A wire feeder of 6 kg rides behind a robot's elbow, and this bracket holds it. It moves with the arm, so every gram counts; reckon with 3 g.

Datum: the elbow axis and the machined seat on top of the elbow; x forward, y left. Seat threads, M6: x −22 and 6, y −44 and −6. The seat ends at x −38. The feeder's four M6 feet stand at x −110 and −296, y −36 and 30, screwed from below. A stop lug stands to the right of y −57; behind it a stop pin on the lower arm swings past and reaches y −58. The elbow's motor, 130 mm square, lies under the bracket from x −65 to 65 and reaches out past its left edge; its top is 43 mm below the seat.

Also fix a socket bracket with M6 screws at (30, 30) and (−16, 30), a cable clip with one at (−26, −20), and a 21 mm cable package running lengthwise near x −224, y 95, z −15. Its clip's eye lies 20.5 mm above the M6 screw and 12.5 mm off the face. Welding dust, hands nearby. 800 a year.

The feeder's middle hangs about 154 mm behind the seat, so it bends the bracket with 9 N m at rest and 27 N m at 3 g. The bracket's own overhang, 1.1 kg, adds 1.5 and 4.6 N m. A flat 117 mm wide and 7.94 mm thick sees about 26 MPa there, even without help from the bent edge. That leaves room for aluminium: roughly 1.4 kg, where steel would be 4.1.

I use 5052-H32, laser-cut and bent once. The inside radius is 14 mm, about 1.8 times the thickness, to keep the bend from cracking. The left edge folds down along the whole length, which stiffens the overhang and gives the cable package's clip an upright face. This flange is deepest in the middle and has a 32 mm hole. Over the motor it ends 36 mm below the seat, 7 mm clear.

The sheet is thick enough to tap M6 for both clips and the socket bracket. The right edge stops 1 mm short of the lug and 2 mm short of the pin. Cut edges are brushed to 0.3 mm for the hands.

The model, in CadQuery:

```python
"""Feeder bracket. Its x runs to the left, its y to the rear and its z up from the seat; the origin lies at the brief's x 0, y -56.

SHELF_HOLES, FEEDER_FEET and CLIP_RELIEF keep the brief's x and y."""

import math
import cadquery as cq

BRUSHED = 0.3  # what the brush takes off long brackets
CLEAR = {3: 3.4, 4: 4.5, 5: 5.5, 6: 6.6, 8: 9, 10: 11, 12: 13.5, 16: 18}
HEAVY = 7.94
FEEDER_FRONT = -60
FEEDER_LONG = 265
FEEDER_RIGHT = -56

SHELF_HOLES = [(x, y) for x in (-22, 6) for y in (-44, -6)]
CLIP_RELIEF = (-26, -20)  # the cable clip's screw; the elbow's seat has a small recess under its tip

RADIUS = 14  # inside the bend
FLATS = (117, 64)
FEEDER_FEET = [(FEEDER_FRONT - u, y) for u in (50, 236) for y in (-36, 30)]
SHELF_CLIP = (224, -36)  # y and z on the flange
LEAD_CLIP = (CLIP_RELIEF[1] - FEEDER_RIGHT, -CLIP_RELIEF[0])
PLUG_START = (76, 0)
PLUG_FEET = [(10, v) for v in (-30, 16)]

front, rear = -42, FEEDER_LONG - FEEDER_FRONT - 10
wide = rear - front
inside = FLATS[0] + RADIUS  # x of the flange's inner face
outer = RADIUS + HEAVY
foot = -RADIUS - FLATS[1]
shoulder = -RADIUS - 22
half = math.sqrt(0.5)

# The shelf and its bend
shelf = (
    cq.Workplane("XZ", origin=(0, rear, 0))
    .lineTo(FLATS[0], 0)
    .threePointArc((FLATS[0] + RADIUS * half, -RADIUS + RADIUS * half), (inside, -RADIUS))
    .lineTo(inside + HEAVY, -RADIUS)
    .threePointArc((FLATS[0] + outer * half, -RADIUS + outer * half), (FLATS[0], HEAVY))
    .lineTo(0, HEAVY)
    .close()
    .extrude(wide)
    .edges("|Z and <X")
    .fillet(6)
)
shelf = shelf.cut(
    cq.Workplane("XY")
    .pushPoints([(y - FEEDER_RIGHT, -x) for x, y in SHELF_HOLES + FEEDER_FEET])
    .circle(CLEAR[6] / 2)
    .extrude(HEAVY)
)

# The flange that hangs from the bend: y, z and corner radius
flange_corners = [
    (front, shoulder, 6),
    (78, shoulder, 20),
    (108, foot, 12),
    (198, foot, 20),
    (rear, shoulder, 6),
]
flange = (
    cq.Workplane("YZ", origin=(inside, 0, 0))
    .polyline([(front, -RADIUS), *[(y, z) for y, z, r in flange_corners], (rear, -RADIUS)])
    .close()
    .extrude(HEAVY)
)
for y, z, r in flange_corners:
    corner = cq.selectors.NearestToPointSelector((inside + HEAVY / 2, y, z))
    flange = flange.edges(corner).fillet(r)
flange = flange.cut(
    cq.Workplane("YZ", origin=(inside, 0, 0))
    .center(150, -RADIUS - 34)
    .circle(32 / 2)
    .extrude(HEAVY)
)

# The square edges that the laser leaves on both sides, without those across the sheet and the bend lines
piece = (
    shelf.union(flange)
    .edges()
    .filter(lambda e: abs(e.Length() - HEAVY) > 0.01 and abs(e.Length() - wide) > 0.01)
    .chamfer(BRUSHED)
)

# Tapped holes, M6
shelf_taps = (
    cq.Workplane("XY")
    .pushPoints([LEAD_CLIP, *[(PLUG_START[0] + x, PLUG_START[1] + y) for x, y in PLUG_FEET]])
    .circle(6 / 2)
    .extrude(HEAVY)
)
flange_tap = (
    cq.Workplane("YZ", origin=(inside, 0, 0))
    .center(*SHELF_CLIP)
    .circle(6 / 2)
    .extrude(HEAVY)
)

result = piece.cut(shelf_taps).cut(flange_tap)
```
